- Side plate of a narrow carton conveyor; both sides use this part. 80 a year.
- Datum: middle between the two supports, underside. All sizes are along, then up.
- Supports: cross tubes under it near ±900 mm; M6 screws at ±900, 22.
- Belt bed: 2 mm sheet on its upper edge, top at 128.
- Drive plate: four M8 screws at 1,130 and 1,170, 25 and 101.
- Tail roller, 120 mm across, on an M8 screw at -1,030, 68; it shifts 12 mm each way to tighten the belt.
- Spindles in bushes of 18 mm outside diameter at 720 and -600, 47; guide rods on M8 screws 40 mm to each side of them.
- Tunnel: M6 screws at ±640, ±800 and 873, 107. Light curtains: M4 screws at ±912, 88 and 114.
- Load: 350 N spread over its length, and 250 N when someone leans on the conveyor's end, up to 430 mm beyond a support. Washed nightly.

Cross tube and belt bed leave 126 mm of height, and on edge that is plenty. A 6 mm plate of stainless steel 304 has 6 x 126³ / 12 = 1.0 million mm⁴, and sags about 0.13 mm under 350 N between supports 1,800 mm apart. Someone leaning on the end adds 250 x 430 / 15,900 mm³ = 7 MPa. A folded channel could be thinner, but would hold water and have too little metal for threads. In 6 mm plate, M6 has six turns and M8 nearly five.

The plate is 2,265 mm long, from -1,075 to 1,190 mm. That takes in the tail roller's axle and overlaps the drive plate. Outline, clearance holes and the tail roller's 9 mm slot are laser-cut; threads and the two reamed bush seats follow on the drill press.

Each plate carries every hole for both sides, so there is one part to stock and no left or right to mix up.

The part in CadQuery (millimetres):

```python
"""Carton side. x runs along the plate from the brief's datum; y is the height above the floor, so the underside lies at y = 650."""

from itertools import product as pairs
import cadquery as cq

CELL_L = 1880
LIGHT_WALL = 3
TAB_HOLE = 22
PANE_T = 8
PANE_GAP = 3
INFEED_PANE_T = 12
BED_T = 2
SIDE_T = 6
DRUM_D = 120
TAIL_TAKE_UP = (-12, 12)
CARTON_X = (-1075, 1190)
CARTON_Z = 650
CARTON_PLATE_BOLTS = list(pairs((1130, 1170), (675, 751)))
CARTON_TAIL_X = -1030
CARTON_DRUM_Z = 718
CARTON_LUG_X = 900
CARTON_BED_Z = CARTON_DRUM_Z + DRUM_D / 2
ADJUST_X = 720
ADJUST_Z = 697
ADJUST_D = 16
GUIDE_ROD_X = 40
CARRIAGE_XS = (ADJUST_X, ADJUST_X - 1320)
GUARD_ROOM = 4
TUNNEL_SCREW_Z = 757
TUNNEL_FRONT_SCREW_XS, EXIT_REAR_SCREW_X = (640, 800), 873
CURTAIN_SIZE = (16, 32, 215)
CURTAIN_SCREW_ZS = (738, 764)
SIDES = (-1, 1)
CLEAR = {3: 3.4, 4: 4.5, 5: 5.5, 6: 6.6, 8: 9, 10: 11, 12: 13.5}  # ISO 273 medium

ADJUST_BUSH = (ADJUST_D, 18, SIDE_T)
CARTON_LUG_BOLTS = [(s * CARTON_LUG_X, CARTON_Z + TAB_HOLE) for s in SIDES]
GUIDE_ROD_BOLTS = [(x + s * GUIDE_ROD_X, ADJUST_Z) for x, s in pairs(CARRIAGE_XS, SIDES)]
SHUTTER_X = (CELL_L - PANE_T - INFEED_PANE_T) / 2 - GUARD_ROOM  # outer face of the carton guide's shutter, just outside the light curtain
CURTAIN_X = SHUTTER_X - LIGHT_WALL - PANE_GAP - CURTAIN_SIZE[0] / 2
TUNNEL_SCREWS = [(s * x, TUNNEL_SCREW_Z) for s, x in pairs(SIDES, TUNNEL_FRONT_SCREW_XS)] + [(EXIT_REAR_SCREW_X, TUNNEL_SCREW_Z)]
CURTAIN_SCREWS = [(s * CURTAIN_X, z) for s, z in pairs(SIDES, CURTAIN_SCREW_ZS)]

CARTON_Y = (CARTON_Z, CARTON_BED_Z - BED_T)

plate = (
    cq.Workplane("XY", origin=(sum(CARTON_X) / 2, sum(CARTON_Y) / 2, 0))
    .box(CARTON_X[1] - CARTON_X[0], CARTON_Y[1] - CARTON_Y[0], SIDE_T, centered=(True, True, False))
    .edges("|Z")
    .fillet(10)
)

result = (
    plate.faces(">Z")
    .workplane(origin=(0, 0, SIDE_T))
    .pushPoints(GUIDE_ROD_BOLTS)
    .hole(CLEAR[8])
    .pushPoints(CURTAIN_SCREWS)
    .hole(4)
    .pushPoints(CARTON_LUG_BOLTS + TUNNEL_SCREWS)
    .hole(6)
    .pushPoints(CARTON_PLATE_BOLTS)
    .hole(8)
    .pushPoints([(x, ADJUST_Z) for x in CARRIAGE_XS])
    .hole(ADJUST_BUSH[1])
    .pushPoints([(CARTON_TAIL_X + sum(TAIL_TAKE_UP) / 2, CARTON_DRUM_Z)])
    .slot2D(TAIL_TAKE_UP[1] - TAIL_TAKE_UP[0] + CLEAR[8], CLEAR[8])
    .cutThruAll()
)
```
